A propeller shaft's thrust bearing needs its outer ring held from behind; design the piece that does it. Measure aft from the bearing's rear face.

The bearing is a 6900, 22 mm outside, with an inner ring of 13.8 mm. A circlip 1 mm thick lies against the inner ring and turns with the 10 mm shaft; its lugs swing 16.2 mm across. The housing's bore is 28 mm here. At 2.5 mm comes the flat front of a seal housing, which is screwed down and has a 22 mm bore with two lip seals.

Running astern, the bearing pushes back with up to 86 N. At 60 m the sea could also creep the seals forward with 181 N, and the part should catch them.

The space is dry and greased. Build rate is 20 a year.

The part is a ring that fills the 2.5 mm between bearing and seal housing, turned and parted from 6061-T6 bar and faced to length. It stays bare in the dry space.

Its outside is 27.86 mm, a sliding fit in the 28 mm bore. The front face has an 18.5 mm recess, so the ring touches only the bearing's outer ring. The recess is 1.3 mm deep and clears the circlip's face by 0.3 mm and its lugs by more than 1 mm.

Astern thrust passes from the bearing at 11 mm radius out to the seal housing's face, through the full 2.5 mm. The shear is about 86 / (2π × 11 × 2.5) = 0.5 MPa.

Behind the recess a 1.2 mm web reaches in to an 11.5 mm hole, 0.75 mm clear of the shaft. It gives the inner lip seal a wall to stop on if it creeps.

The model, in build123d:

```python
"""Bearing cap. z runs aft along the whole module: the bearing's rear face is at z = 436, and the seal housing's front at 438.5."""

from build123d import *

ANODISE_UM = 40  # hard anodising, which covers every land, groove and bore that seals; half of it grows outward
COAT = ANODISE_UM / 2000
PILOT_PLAY = 0.06  # of a sealed spigot in its bore, both anodised
PILOT = PILOT_PLAY + 4 * COAT  # off the diameter of a sealed spigot, as turned
EDGE = 0.3  # broken edge
CLIP_T = 1
BULKHEAD_X = (374, 383.5)
MOTOR_BEARING = (10, 22, 6, 13.8)  # 6900
MOTOR_BEARINGS_X = (BULKHEAD_X[1] - MOTOR_BEARING[2], 430)
BEARING_SHOULDER_D = 18.5  # touches the outer ring only
SEAT_END_X = MOTOR_BEARINGS_X[1] + MOTOR_BEARING[2]
BEARING_CAP_T, BEARING_CAP_BORE_D = 2.5, 11.5
SEAL_PILOT_D = 28
SEAL_FACE_X = SEAT_END_X + BEARING_CAP_T


def stepped(steps, end):
    """The corners of a stepped bore."""
    return [corner for (r, z0), z1 in zip(steps, [z for _, z in steps[1:]] + [end]) for corner in ((r, z0), (r, z1))]


SEAL_PILOT_R = (SEAL_PILOT_D - PILOT) / 2
BEARING_CAP_OUTSIDE = [(SEAL_PILOT_R - EDGE, SEAT_END_X), (SEAL_PILOT_R, SEAT_END_X + EDGE), (SEAL_PILOT_R, SEAL_FACE_X)]
BEARING_CAP_INSIDE = stepped([(BEARING_SHOULDER_D / 2, SEAT_END_X), (BEARING_CAP_BORE_D / 2, SEAT_END_X + CLIP_T + EDGE)], SEAL_FACE_X)


def section(outside, inside=(), plane=Plane.XZ):
    """A closed outline: along the outside, and back along the inside."""
    points = [*outside, *reversed(inside)]
    with BuildSketch(plane) as sketch:
        with BuildLine():
            for a, b in zip(points, points[1:] + points[:1]):
                if len(b) == 3:
                    RadiusArc(a[:2], b[:2], -b[2])
                else:
                    Line(a[:2], b)
        make_face()
    return sketch.sketch


with BuildPart() as cap:
    revolve(section(BEARING_CAP_OUTSIDE, BEARING_CAP_INSIDE), Axis.Z)

result = cap.part
```
